In a press tool with ball guides, this sleeve joins the upper half to the balls. Datum: the upper shoe's underside, z upwards.

- The shoe is 40 mm thick with a 54 mm through hole. The ram bears on its top and must never touch the sleeve.
- The hole's position is not accurate enough to align the tool. The sleeve must take its place from the post when the tool is first closed.
- Post: 32 mm. Balls: 4 mm, 0.01 mm of preload on the diameter, in seven rows 7.5 mm apart.
- The middle ball row lies at z −29 with the tool shut and z −44 at the top of the stroke. At least three rows must carry at all times.
- The balls must re-enter without damage after the tool has been opened.
- Room below: to z −98.
- 40 a year, oiled each shift.

Balls roll directly in the bore, so the sleeve is 100Cr6, turned from tube, hardened to 60 HRC, ground, and honed to 32 + 8 − 0.01 = 39.99 mm.

It reaches 40 mm below the shoe. With the tool shut, five ball rows are inside; at the top of the stroke three remain. Bore chamfers of 2 mm lead the balls back in after opening.

A press fit would copy the hole's error, so the outside is 53.9 mm. The 0.1 mm of play lets the sleeve settle on the post while retaining compound cures. Three grooves, 2 mm wide and 0.45 mm deep, hold the compound.

A flange, 58 mm across and 5 mm thick, seats against the shoe's underside and sets the height. Above it the sleeve is 39.5 mm long, so it ends 0.5 mm below the ram face. The wall is about 7 mm.

The model, in FreeCAD:

```python
"""Guide bush. Origin at the middle of its lower end, z upwards; the upper shoe's underside lies at z 40."""

import FreeCAD as App
import Part
from FreeCAD import Vector

UPPER_T = 40
MOUTH = 0.5
PILLAR_D = 32
BOND_GAP = 0.1
BALL_PRELOAD = 0.01
BALL_D = 4
BUSH_D, BUSH_BORE, BUSH_L, BUSH_LEAD = 54, PILLAR_D + 2 * BALL_D - BALL_PRELOAD, 79.5, 2
BUSH_SUNK = 0.5  # below the top of the upper shoe, so that the ram never bears on it
BUSH_SEAT_L = UPPER_T - BUSH_SUNK
FLANGE_D, FLANGE_H = 58, 5  # seats the bush under the upper shoe
BOND_GROOVES, GROOVE_W, GROOVE_DEPTH = (50, 60, 70), 2, 0.5


def ring_grooves(d, heights):
    rings = []
    for z in heights:
        base = Vector(0, 0, z - GROOVE_W / 2)
        outer = Part.makeCylinder(d / 2 + GROOVE_DEPTH, GROOVE_W, base)
        inner = Part.makeCylinder(d / 2 - GROOVE_DEPTH, GROOVE_W, base)
        rings.append(outer.cut(inner))
    return rings


bush = Part.makeCylinder((BUSH_D - BOND_GAP) / 2, BUSH_L)
bush = bush.makeChamfer(MOUTH, [e for e in bush.Edges if isinstance(e.Curve, Part.Circle)])
flange = Part.makeCylinder(FLANGE_D / 2, FLANGE_H, Vector(0, 0, BUSH_L - BUSH_SEAT_L - FLANGE_H))
bush = bush.fuse(flange).removeSplitter()
bush = bush.cut(Part.makeCylinder(BUSH_BORE / 2, BUSH_L + 2, Vector(0, 0, -1)))
bore_edges = [
    e for e in bush.Edges
    if isinstance(e.Curve, Part.Circle) and abs(e.Curve.Radius - BUSH_BORE / 2) < 1e-4
]
bush = bush.makeChamfer(BUSH_LEAD, bore_edges)
for ring in ring_grooves(BUSH_D, BOND_GROOVES):
    bush = bush.cut(ring)

result = bush
Part.show(result)
```
